Cooling water enters and leaves a cast aluminium pump base through two of these ports, so 6,000 are needed a year. Outside, each takes a G1/8 male fitting, tightened with a spanner. Inside, it takes a stainless tube of 6 mm with a 1 mm wall, brazed in before the aluminium is poured round both. On the port's own axis, measured from the pump's centre, the tube's end is at 48 mm. The casting grips the port up to 53 mm, and beyond that the port stands in an open niche 22 mm high. Its face must stay inside the casting's skin at 65 mm. Water is at up to 4 bar. The port must never turn in the casting.

The spanner's torque is the real load, so the port is a length of hexagonal bar, 17 mm across flats. Nine of its 16 mm are held in the casting, where the flats stop it from turning. In the niche it has over 1 mm of air above and below.

Stainless 304 survives the pour and takes a brazed joint to the tube. The bar is sawn and turned: a G1/8 thread 8.5 mm deep in a 10 mm drilling, a 4 mm passage to match the tube's bore, and a socket 6.08 mm wide and 4 mm deep at the back. A shoulder over 1 mm thick remains between drilling and socket, so the tube has a positive stop for brazing. A socket exactly as wide as the tube would leave no gap for the filler, so this one is 0.08 mm wider. It is bored to 0.05 to 0.1 mm over the tube's measured diameter, which is 6.05 to 6.1 mm for a true 6 mm tube. Round the thread the wall is 3.6 mm at the flats. The outer corners are chamfered.

CAD program (CadQuery, mm):

```python
"""Water port. Its outer face is at z = 0, 60 mm from the pump's centre; z points outward."""

from math import cos, radians, tan
import cadquery as cq

PORT_AF = 17
PORT_L = 16
PORT_HOLE = (8.8, 10, 9.73, 8.5)
PORT_CHAMFER = [(8.2, 0), (10.2, -1.2)]
TUBE_D = 6
TUBE_WALL = 1
TUBE_SOCKET = 4
BRAZE_GAP = 0.08  # on the diameter; 0.05 to 0.1 over the tube as measured


def slope(run, angle):
    return run * tan(radians(angle))


def turned(outline):
    return cq.Workplane("XZ").polyline(outline).close().revolve(360, (0, 0), (0, 1))


def drilled(d, depth, thread=None, thread_depth=0):
    """The room of a drilled or tapped hole, from z = 0 down."""
    mouth = [(d / 2, -thread_depth), (thread / 2, -thread_depth), (thread / 2, 0.1)] if thread else [(d / 2, 0.1)]
    return turned([(0, 0.1), (0, -depth - slope(d / 2, 20)), (d / 2, -depth), *mouth])


socket = cq.Workplane("XY", origin=(0, 0, -PORT_L)).circle((TUBE_D + BRAZE_GAP) / 2).extrude(TUBE_SOCKET)

result = (
    cq.Workplane("XY")
    .polygon(6, PORT_AF / cos(radians(30)))
    .extrude(-PORT_L)
    .cut(turned([*PORT_CHAMFER, (PORT_AF, 0)]))
    .cut(drilled(*PORT_HOLE))
    .cut(drilled(TUBE_D - 2 * TUBE_WALL, PORT_L))
    .cut(socket)
)
```
